Each leg of our motion platform hangs from the top plate by a shaft that must turn freely. Design the housing for its bearings.

Datum: the plate's underside, on the shaft's axis. The plate has a pocket 46 mm wide and 3 mm deep, and four M6 threads, 11 mm deep, on a 60 mm circle.

The shaft comes from below and carries two sealed bearings, 17 × 40 × 12 mm, back to back with 8 mm between them. A nut 8.7 mm high clamps them from above. The shaft ends 42.5 mm above the lower bearing's bottom face. Just 1 mm below that face lies a fork 48 mm across. The leg's own fork, just as wide, hangs from a cross 35 mm below the face and leans 19° when the leg is parked. Both are already in place when the housing is bolted up. Its screws must also go in with the leg on and parked, so long ones can't be brought in.

The leg loads the shaft with up to 7,160 N, as much as 50° off its axis. The housing moves with the platform. 300 a year, indoor use.

The bearings go in from opposite ends, against an 8 mm land between them. The land takes the full thrust at 7,160 / 347 mm² ≈ 21 MPa, so 6061-T6 is enough, and it keeps moving mass down.

Bearings, land and nut add up to 40.7 mm, and the body is 42 mm high. The shaft's tip stands 0.5 mm above it and ends inside the plate's pocket. A rim of 45.96 mm, 2.5 mm high, centres the housing there.

The upper fork's edge lies at 24 mm radius and the M6 heads begin at 25 mm. Counterbores 21.5 mm deep let 30 mm screws do the work, where a normal counterbore would need 45 mm ones that don't fit in past the leaning fork. A 74 mm outside diameter leaves 1.5 mm of wall around them.

Rim and upper seat are turned in one chucking, so they run true to each other. The piece is then drilled and anodised.

The model, in CadQuery:

```python
"""Swivel housing. A bearing goes in from each end, against the land between them. z = 0 is its lower face, 42 mm below the plate's underside."""

import math
import cadquery as cq

LEAD_IN = 0.5  # chamfer on the bores' mouths and the outer edges
CLEAR = {3: 3.4, 4: 4.5, 5: 5.5, 6: 6.6, 8: 9}  # clearance holes
COUNTERBORE = {5: (9.5, 5.5), 6: (11, 6.5)}  # diameter, depth
SEAT_PCD = 60  # four M6
SPIGOT_PLAY = 0.04
SWIVEL_D = 74
SWIVEL_H = 42
SWIVEL_BEARING = (17, 40, 12)  # 7203, sealed; two back to back
SWIVEL_LAND, SWIVEL_LAND_D = 8, 34  # between their outer rings
SWIVEL_PILOT, SWIVEL_PILOT_L = 46, 2.5  # centres the housing in the top plate
SWIVEL_SINK = 21.5  # counterbores so deep that the screws go in past the forks
SEAT_TIGHT = 0.02


def ring(pcd, count, start=0):
    return [(pcd / 2 * math.cos(a), pcd / 2 * math.sin(a)) for a in (math.radians(start + k * 360 / count) for k in range(count))]


SEAT_SCREWS = ring(SEAT_PCD, 4, 45)

seat, width, pilot, top = SWIVEL_BEARING[1] - SEAT_TIGHT, SWIVEL_BEARING[2], SWIVEL_PILOT - SPIGOT_PLAY, SWIVEL_H + SWIVEL_PILOT_L
housing = (
    cq.Workplane("XY")
    .circle(SWIVEL_D / 2)
    .extrude(SWIVEL_H)
    .faces(">Z")
    .edges()
    .chamfer(LEAD_IN)
    .union(cq.Workplane("XY").circle(pilot / 2).extrude(top))
)
housing = housing.faces(">Z").workplane().cboreHole(SWIVEL_LAND_D, seat, top - width - SWIVEL_LAND)
housing = housing.faces("<Z").workplane().hole(seat, width)
housing = housing.faces("<Z or >Z").edges().chamfer(LEAD_IN)
housing = (
    housing.faces("<Z")
    .workplane()
    .pushPoints(SEAT_SCREWS)
    .cboreHole(CLEAR[6], COUNTERBORE[6][0], SWIVEL_SINK)
)

result = housing
```
